300 times a year, a wafer robot's body is lowered through a 292.1 mm deck opening, and this guard closes its front half. From the mast's axis (x right, y rear) and the base's underside, base and flange step are 247 mm wide with their front at y = -123.5 and corners of 75.5 mm radius, and the flange begins at 603 mm; M3 threads wait in the posts at y = 0 (six a side, 17 to 540 mm high), in the base at x = ±38, 6 mm high, and in a connector panel at x = ±51.5 and along its top, 359 mm high; the lower two on the right, 32 and 70 mm high, are in the manifold behind the panel. The panel's fittings, 90 mm wide from 24 to 340 mm high, must stay in reach, two 21 mm filter caps at x = 71, 31 and 67 mm high, come out forward, a rear guard laps over from y = -8, and wiping is with alcohol.

The deck opening limits the sheet's thickness. With 1.5 mm sheet round the base the body is 250 mm wide, and corners of 77 mm radius reach 48 x 1.414 + 77 = 144.9 mm, 1.2 mm inside the opening. In 3 mm sheet they would reach 146.4 mm and stick.

I laser cut a flat blank of 5052 aluminium, about 448 x 602 mm, and roll both corners. That needs no tool of its own. The sides run 8 mm past the post screws, so the rear guard has something to lap over. Rolled sheets vary in girth, and the seam holes are therefore 4 mm for M3 screws. The sheet ends half a millimetre under the flange and as much above the base's underside.

The window, 94 x 343 mm, clears the fittings by 2 mm at each side and stays within the 96 mm flat of the front. Two 26 mm openings in the right corner let the filter caps out, beside two slots of 9 x 2 mm. They stand square to the curved sheet, 17 degrees off the caps' way out. At 24 mm they would leave a cap only 0.2 mm at its right side, less than a rolled corner holds; at 26 mm they leave 1.1 mm there. Edges of window, openings and slots are broken by 0.3 mm, since hands reach through or past them.

The model, in CadQuery:

```python
"""Front cover."""

import math
import cadquery as cq

BODY_W = 250  # passes a deck opening of 292.1
BODY_R = 77  # front corners
BODY_H = 603
BODY_FLAT = BODY_W / 2 - BODY_R
SHEET = 1.5
COVER_GAP = 0.5  # at base and flange
LAP = 8  # of each cover past the seam's screws
SEAM_Z = [17 + 113 * k for k in range(5)] + [540]
SEAM_HOLE_D = 4  # takes up the girth of the rolled sheets
SKIRT_X = 38
SKIRT_Z = 6
TIE_SLOT = (9, 2)  # width, height
TIE_SLOT_ANGLE = 47.5
TIE_SLOT_Z = (29, 69)
BASE_T = 12
WINDOW_W = 94
WINDOW_TOP = 355
PANEL_SCREW_X = 51.5
PANEL_SCREW_TOP = 324
PANEL_SCREW_STEP = 89
PANEL_HEAD_SCREW_Y = 359
PLATE_SCREW_X = 41
FILTER_X = 71
FILTER_Y = (67, 31)
FILTER_OPENING = 26  # the caps of 21 come out askew to it
MANIFOLD_SCREW_Y = (70, 32)
CLEARANCE = {2: 2.4, 2.5: 2.9, 3: 3.4, 4: 4.5, 5: 5.5, 6: 6.6}
OUTER_CHAMFER = 0.3  # on the cut edges that a hand meets; on sheet the brushing makes it
UP = (0, 0, 1)
BOTH = (-1, 1)


def polar(r, angle):
    return r * math.cos(math.radians(angle)), r * math.sin(math.radians(angle))


def body(inset, z0, z1):
    """Block with the front cover's plan, inset from its outside and reaching LAP past the middle."""
    return (
        cq.Workplane("XY", origin=(0, inset - BODY_W / 2, z0))
        .box(BODY_W - 2 * inset, BODY_W / 2 - inset + LAP, z1 - z0, centered=(True, False, False))
        .edges("|Z and <Y")
        .fillet(BODY_R - inset)
    )


def chamfer_openings(part, face):
    """Chamfers the rims of all openings in a face."""
    rims = [edge for wire in face.innerWires() for edge in wire.Edges()]
    return part.newObject(rims).chamfer(OUTER_CHAMFER)


PANEL_HOLES = ([(x, PANEL_HEAD_SCREW_Y) for x in (-PLATE_SCREW_X, 0, PLATE_SCREW_X)]
               + [(side * PANEL_SCREW_X, PANEL_SCREW_TOP - PANEL_SCREW_STEP * k) for side, count in ((-1, 4), (1, 3)) for k in range(count)])
MANIFOLD_FRONT_HOLES = [(PANEL_SCREW_X, y) for y in MANIFOLD_SCREW_Y]
SKIRT_HOLES = [(i * SKIRT_X, SKIRT_Z) for i in BOTH]

window = (
    cq.Workplane("XZ", origin=(0, SHEET - BODY_W / 2, (WINDOW_TOP + BASE_T) / 2))
    .box(WINDOW_W, WINDOW_TOP - BASE_T, 4 * SHEET)
    .edges("|Y")
    .fillet(1)
)

filter_angle = math.degrees(math.asin((FILTER_X - BODY_FLAT) / BODY_R)) - 90
port_x, port_y = polar(BODY_R + 1, filter_angle)
ports = (
    cq.Workplane(cq.Plane(
        origin=(BODY_FLAT + port_x, -BODY_FLAT + port_y, 0),
        xDir=UP,
        normal=(*polar(1, filter_angle), 0),
    ))
    .pushPoints([(z, 0) for z in FILTER_Y])
    .circle(FILTER_OPENING / 2)
    .extrude(-5)
)

tie_slots = (
    cq.Workplane("XY")
    .pushPoints([(0, -BODY_R, z) for z in TIE_SLOT_Z])
    .box(TIE_SLOT[0], 4 * SHEET, TIE_SLOT[1])
    .rotate((0, 0, 0), UP, TIE_SLOT_ANGLE)
    .translate((BODY_FLAT, -BODY_FLAT, 0))
)

cover = (
    body(0, COVER_GAP, BODY_H - COVER_GAP)
    .cut(body(SHEET, 0, BODY_H))
    .cut(window)
    .cut(ports)
    .cut(tie_slots)
)

# the window in the front, ports and slots in the corner
cover = chamfer_openings(cover, cover.faces("<Y").val())
corner_face = cover.faces(cq.selectors.NearestToPointSelector((BODY_W, -BODY_W, BODY_H / 2))).val()
cover = chamfer_openings(cover, corner_face)

front_holes = (
    cq.Workplane("XZ", origin=(0, -BODY_W / 2, 0))
    .pushPoints(PANEL_HOLES + MANIFOLD_FRONT_HOLES + SKIRT_HOLES)
    .circle(CLEARANCE[3] / 2)
    .extrude(-2 * SHEET)
)
seam_holes = (
    cq.Workplane("YZ")
    .pushPoints([(0, z) for z in SEAM_Z])
    .circle(SEAM_HOLE_D / 2)
    .extrude(BODY_W, both=True)
)

result = cover.cut(front_holes).cut(seam_holes)
```
